- Last piece of a welding arm: tools bolt to it and the torch cable passes through it.
- Front, the datum: ISO 9409-1-50-4-M6, with the 63 h8 rim.
- Behind: a hollow shaft Ø60, ending 22.3 behind the datum, with eight M4 threads on Ø49 and a 4 mm pin.
- On that shaft sits a 60 × 76 × 8 bearing, its front face 26 behind the datum. Its inner ring must be clamped, its outer ring left free.
- A fixed ring bored Ø71 surrounds the part up to 16 behind the datum.
- The cable is 18 mm thick and threaded from the front.
- Load: 12 kg centred 150 ahead; 33 N m of peak twist.
- 120 a year.

One turned piece can join tool, shaft and bearing, so there is no separate clamp nut. It is C45, since M6 threads for often-changed tools would wear in aluminium.

The rear has a Ø60 socket 4 mm deep over the shaft's end. The shaft stops 0.3 mm short of its floor, so the screws' force goes into a Ø64 collar that presses only on the inner ring. The Ø70 body begins 1 mm further forward, clear of the outer ring, and runs 0.5 mm inside the fixed ring.

Eight M4 screws hold about 8 × 4 kN × 0.15 × 31 mm = 149 N m by friction at the collar, against 33 N m. Their heads are sunk 5 mm and lie between the four M6 threads, which the standard puts on nearly the same circle. The front has the 63 h8 rim, the Ø31.5 pilot and a 6 mm pin hole. A Ø30 bore lets the cable through.

CAD program (OpenSCAD, mm):

```openscad
// Tool flange. Screwed to the end of the hollow shaft; its collar clamps the inner ring of the bearing on that shaft.

$fn = 192;
eps = 0.1;

PITCH = 1;  // M6: ISO 261, coarse
CORE = 5;  // M6: tap drill
CLEAR = 4.5;  // M4: ISO 273, medium
LEAD = 0.5;
FLANGE_AT = 100;
J6_BEARING = [60, 76, 8];
J6_BEARING_AT = 66;
J6_SHOULDER = 64;
FLOAT = 0.3;  // behind an outer ring that need not locate its shaft, and under what clamps a ring
J6_OUTPUT_FACE = 78;
J6_OUTPUT_CIRCLE = 49;
TOOL_D = 70;
TOOL_RIM = [62.98, 6];  // rim (63 h8), pilot, pin and screws after ISO 9409-1-50-4-M6
TOOL_PILOT = [31.5, 6];
TOOL_PIN = 6;
TOOL_BORE = 30;
TOOL_SINK = 5;
TOOL_T = FLANGE_AT - J6_BEARING_AT - J6_BEARING[2];
TOOL_CIRCLE = 50;
MARK = 3;  // a pair of dimples shows each joint's zero, closely enough to count the motor's turns again


module ring(circle, count, first = 0) {
    for (k = [0 : count - 1])
        rotate(first + 360 * k / count) translate([circle / 2, 0, 0]) children();
}

// Revolves a profile of [diameter, z] about z.
module turn(profile) {
    rotate_extrude() polygon([for (p = profile) [p[0] / 2, p[1]]]);
}

// Plain holes that go in from faces, with a lead-in where something is fitted.
module bore(d, depth, above = 0, lead = 0) {
    translate([0, 0, -depth]) cylinder(d = d, h = depth + above + eps);
    if (lead > 0)
        translate([0, 0, -lead])
            cylinder(r1 = d / 2, r2 = d / 2 + lead + eps, h = lead + eps);
}

// Blind tapped holes: the thread, and under it the tap drill with its point.
module tap(d, depth) {
    floor_z = -depth - 3 * PITCH;
    turn([
        [0, eps], [d, eps], [d, -depth], [CORE, -depth], [CORE, floor_z],
        [0, floor_z - CORE / 2 / tan(70)]
    ]);
}

// Blind dowel holes, with the drill's run beyond the reamer.
module ream(d, depth) {
    turn([
        [0, eps], [d, eps], [d, -depth], [d - 0.2, -depth], [d - 0.2, -depth - 1.5],
        [0, -depth - 1.5 - (d / 2 - 0.1) / tan(70)]
    ]);
}


difference() {
    turn([
        [0, -TOOL_T], [J6_SHOULDER, -TOOL_T], [J6_SHOULDER, 1 - TOOL_T],
        [TOOL_D, 1 - TOOL_T], [TOOL_D, -TOOL_RIM[1]], [TOOL_RIM[0], -TOOL_RIM[1]],
        [TOOL_RIM[0], -LEAD], [TOOL_RIM[0] - 2 * LEAD, 0], [0, 0]
    ]);

    // bearing collar, pilot and bore
    translate([0, 0, -TOOL_T]) rotate([180, 0, 0])
        bore(J6_BEARING[0], TOOL_T + J6_OUTPUT_FACE - FLANGE_AT, lead = LEAD);
    bore(TOOL_PILOT[0], TOOL_PILOT[1], lead = LEAD);
    bore(TOOL_BORE, TOOL_T + eps);

    // tool screws and pin
    ring(TOOL_CIRCLE, 4, 45) tap(6, 12);
    translate([TOOL_CIRCLE / 2, 0, 0]) ream(TOOL_PIN, 6);

    // dowel and screws to the output shaft
    translate([0, J6_OUTPUT_CIRCLE / 2, J6_OUTPUT_FACE - FLOAT - FLANGE_AT])
        bore(4, 0, TOOL_T);
    ring(J6_OUTPUT_CIRCLE, 8, 22.5) {
        translate([0, 0, J6_OUTPUT_FACE - FLANGE_AT]) bore(CLEAR, eps, TOOL_T);
        translate([0, 0, -TOOL_SINK]) bore(8, 0, TOOL_SINK);
    }

    // zero mark
    translate([0, TOOL_D / 2, -9.5]) rotate([-90, 0, 0]) bore(MARK, 2, 2);
}
```
